I need a nut that holds a pair of bearings in the aluminium wrist case of a robot. The case has an M36 × 1.5 internal thread, 8.5 mm deep from its floor; its crests are bored back to 35 mm, so that the bearings can pass. The outer ring of the first bearing, 35 outside and 22 inside, lies 6 mm below that floor. The nut presses on it and takes pinion thrust of about 3 kN at peak.

The shaft is already in place when the nut goes in; its 12 mm end stands 9.5 mm above the floor. Later a gear comes on: its 20 mm hub turns inside the nut, and its teeth run 2 mm above the floor. So nothing may stick out. It lives in grease. Two per robot makes 3,000 a year.

The nut fills the 6 mm between floor and bearing and ends flush, so the gear's teeth keep their 2 mm. After the lead-ins that is three full turns of M36 × 1.5, plenty for 3 kN.

There is no room for a head, and spanner slots would weaken a ring this short. Instead the whole opening is a hexagon, 24.2 across flats. A hollow 24 mm key passes over the shaft's end and grips the full depth. The gear's hub of 20 then has 2.1 mm to each flat.

At the hexagon's corners about 4 mm remain to the thread's outside diameter. The lower face covers most of the bearing's outer ring and stays away from the inner one.

It is turned and threaded from 11SMnPb30 bar, then broached. Thread ends have a 0.7 mm lead-in, so it starts easily deep in the case. The thrust reverses with the drive and could work a bare nut loose, so it goes in with thread locker: on clean threads, before the grease, and sparingly, so that none reaches the bearing.

The model, in CadQuery:

```python
"""Ring nut."""

import math
import cadquery as cq

THREAD_LEAD = 0.7  # lead-in on a turned thread

SPUR_FLOOR = 562
SHAFT_BEARING_X = (568, 616)
RING_NUT_D = 36
RING_NUT_L = SHAFT_BEARING_X[0] - SPUR_FLOOR
RING_NUT_KEY = 24


def make_ring_nut():
    ring = (
        cq.Workplane("XY")
        .circle(RING_NUT_D / 2)
        .circle(RING_NUT_KEY / 2)
        .extrude(RING_NUT_L)
        .edges("%CIRCLE")
        .chamfer(THREAD_LEAD)
    )
    key = (
        cq.Workplane("XY")
        .polygon(6, (RING_NUT_KEY + 0.2) / math.cos(math.radians(30)))
        .extrude(RING_NUT_L)
    )
    return ring.cut(key)


result = make_ring_nut()
```
